Turning the knob of an interlocked outlet by 60° has to push a locking bolt 20 mm to the left and draw it back, and this part links the two and also stops the knob at both ends. From the knob's axis, seen from the front, an 8 mm crank pin swings at 20 mm radius from 30° right of straight down to 30° left; two fixed 6 mm posts stand at x = −36.5 and −6.5, y = −33, and at OFF the bolt ends at x = −32.5, lies between y = −22.2 and −26.2, and has a lug 3.5 mm long that rises to y = −18.7. The space is 3.9 mm deep, and is limited to y = −39.7 below, x = 20.7 on the right at OFF and x = −65 on the left at ON; a hand forcing 4 N·m puts 231 N on the part at either stop, it must run freely for years, and 30,000 are built a year.

The crank pin moves in an arc but the bolt in a line, so the part is a flat plate with an upright slot for the pin. This slot is 8.3 mm wide and gives the pin room for the 2.7 mm by which it dips in mid-turn.

Two slots, 26 × 6.3 mm, run on the posts. Their length is the 20 mm stroke plus the post, so their ends are the knob's stops. If one post took all 231 N, the slot's end would see 231 / (6 × 3.5) = 11 MPa. The pin pushes well above the posts, and their 30 mm spacing keeps the plate from tilting.

At the left, a shoulder pushes the end of the bolt and a hook draws it back by its lug, with 0.1 mm of play on each side. The bolt simply lies in this pocket and needs no fastener.

Acetal slides on plastic posts without grease. At 3.5 mm thick, with every opening running straight through, the plate is injection moulded in a simple two-part mould.

The part in build123d (millimetres):

```python
"""Slide, drawn at OFF and seen from the front: x = 0 lies 56.5 mm left of the knob's axis, y = 0 is level with it, z = 0 is the front face."""

from math import cos, radians, sin
from build123d import *

DRAFT = 1
FINE = 0.6
PLAY = 0.3
CUT = Mode.SUBTRACT
KNOB_X = 56.5
THROW = 60  # the knob's turn, in degrees
CRANK_R = 20
CRANK_PIN = 8
STROKE = 2 * CRANK_R * sin(radians(THROW / 2))
SLIDE_T = 3.5
SLIDE_W = 12.4
SLIDE_Y = -33
GUIDE_XS = (20, 50)
GUIDE_D = 6
BOLT_TOP = -22.2
BOLT_END = 24
BOLT_LUG = 3.5


def drafted(amount, draft=DRAFT, mode=Mode.ADD):
    """Extrudes the last sketch along z and drafts its sides."""
    pull = Axis((0, 0, 0), (0, 0, amount))
    solids = []
    for prism in extrude(amount=abs(amount), dir=pull.direction, mode=Mode.PRIVATE).solids():
        root, *sides, _ = prism.faces().sort_by(pull)
        solids.append(prism.draft(sides, Plane(root.center(), z_dir=pull.direction), draft))
    add(solids, mode=mode)


yoke, hook = KNOB_X + STROKE / 2, BOLT_END - 2 * BOLT_LUG
high, low, edge = -CRANK_R * cos(radians(THROW / 2)), -CRANK_R, SLIDE_Y - SLIDE_W / 2
with BuildPart() as slide:
    with BuildSketch():
        SlotCenterPoint(((sum(GUIDE_XS) + STROKE) / 2, SLIDE_Y), (GUIDE_XS[0], SLIDE_Y), SLIDE_W)
        Polygon((BOLT_END + 0.1, edge), (yoke + 9, edge), (yoke + 9, high + 4), (yoke + 5, high + 8), (yoke - 5, high + 8),
                (yoke - 12, BOLT_TOP + 3), (BOLT_END + 3, BOLT_TOP + 6.5), (hook + 2, BOLT_TOP + 6.5), (hook, BOLT_TOP + 4.5),
                (hook, BOLT_TOP + 0.6), (BOLT_END + 0.1, BOLT_TOP + 0.6), align=None)
        with Locations((BOLT_END - BOLT_LUG / 2, BOLT_TOP)):  # a shoulder pushes the bolt, a hook draws it by its lug
            Rectangle(BOLT_LUG + 0.2, 2 * BOLT_LUG + 1, mode=CUT)
        SlotCenterPoint((yoke, (high + low) / 2), (yoke, high + PLAY), CRANK_PIN + PLAY, mode=CUT)
        with Locations(*[(x + STROKE / 2, SLIDE_Y) for x in GUIDE_XS]):  # their ends stop the knob
            SlotOverall(STROKE + GUIDE_D, GUIDE_D + PLAY, mode=CUT)
    drafted(-SLIDE_T, FINE)

result = slide.part
```
